In a rope starter, two pawls on the reel must swing out when the rope is pulled. This plate lags behind the reel and moves them by their pegs.

Take x, y from the reel's axis, in the plate's own frame. At rest the pegs, 3.6 mm across, are at (18, -9) and (-18, 9). When the plate has lagged 25 degrees they have moved to (17.2, -16.1) and (-17.2, 16.1).

The plate turns on a fixed post 10 mm across and 2.2 mm high. A wave washer, 18 mm outside and 0.7 mm high when fitted, shares that height and presses on the plate with 15 N. All this sits inside a steel cup of 30 mm inner radius that spins with the engine.

When the reel stops suddenly, the plate must not run on and throw the pawls out. 200,000 a year.

Running on is the risk, so the plate must be light: the washer's small drag has to stop it. Moulded PA6-GF30, 1.5 mm thick, weighs about 2 g. The same plate in steel would weigh nearly six times as much and carry on in proportion. The thickness also fills the post's height beside the washer.

The outline is a straight bar with round ends, 22.6 mm wide, instead of a disc. It puts material only round the post and the pegs. The ends reach 28.3 mm from the axis, 1.7 mm inside the cup.

Two slots, 3.8 mm wide, follow the straight line between each peg's two positions, so the pegs slide with 0.2 mm play. About 2 mm of plastic remains outside each slot's end. The centre hole is 10.3 mm and turns freely on the post.

CAD program (FreeCAD, mm):

```python
"""Drive plate. Light, so that it does not run on and throw the pawls out when the reel stops."""

from math import atan2, cos, degrees, hypot, radians, sin

import FreeCAD as App
import Part
from FreeCAD import Vector


def polar(r, angle, centre=(0, 0)):
    return centre[0] + r * cos(radians(angle)), centre[1] + r * sin(radians(angle))


PAWL_PIVOT = (17, 0)
PAWL_PEG = (1, -9)
PAWL_SWING = 30
PLATE_SWING = 25
DRIVE_T = 1.5


PEG_HOME = (PAWL_PIVOT[0] + PAWL_PEG[0], PAWL_PIVOT[1] + PAWL_PEG[1])
x, y = polar(hypot(*PAWL_PEG), degrees(atan2(PAWL_PEG[1], PAWL_PEG[0])) + PAWL_SWING, PAWL_PIVOT)
PEG_OUT = polar(hypot(x, y), degrees(atan2(y, x)) - PLATE_SWING)


def slot(start, end, width):
    """A round-ended bar, DRIVE_T thick, with its end centres at start and end."""
    a, b = Vector(start[0], start[1], 0), Vector(end[0], end[1], 0)
    along = (b - a).normalize() * (width / 2)
    side = Vector(-along.y, along.x, 0)
    outline = Part.Wire([
        Part.LineSegment(a - side, b - side).toShape(),
        Part.Arc(b - side, b + along, b + side).toShape(),
        Part.LineSegment(b + side, a + side).toShape(),
        Part.Arc(a + side, a - along, a - side).toShape(),
    ])
    return Part.Face(outline).extrude(Vector(0, 0, DRIVE_T))


plate = slot(polar(-17, -34), polar(17, -34), 22.6)
bore = Part.makeCylinder(10.3 / 2, DRIVE_T)
peg_slot = slot(PEG_HOME, PEG_OUT, 3.8)
opposite_slot = peg_slot.rotated(Vector(0, 0, 0), Vector(0, 0, 1), 180)

result = plate.cut(bore).cut(peg_slot).cut(opposite_slot)
Part.show(result)
```
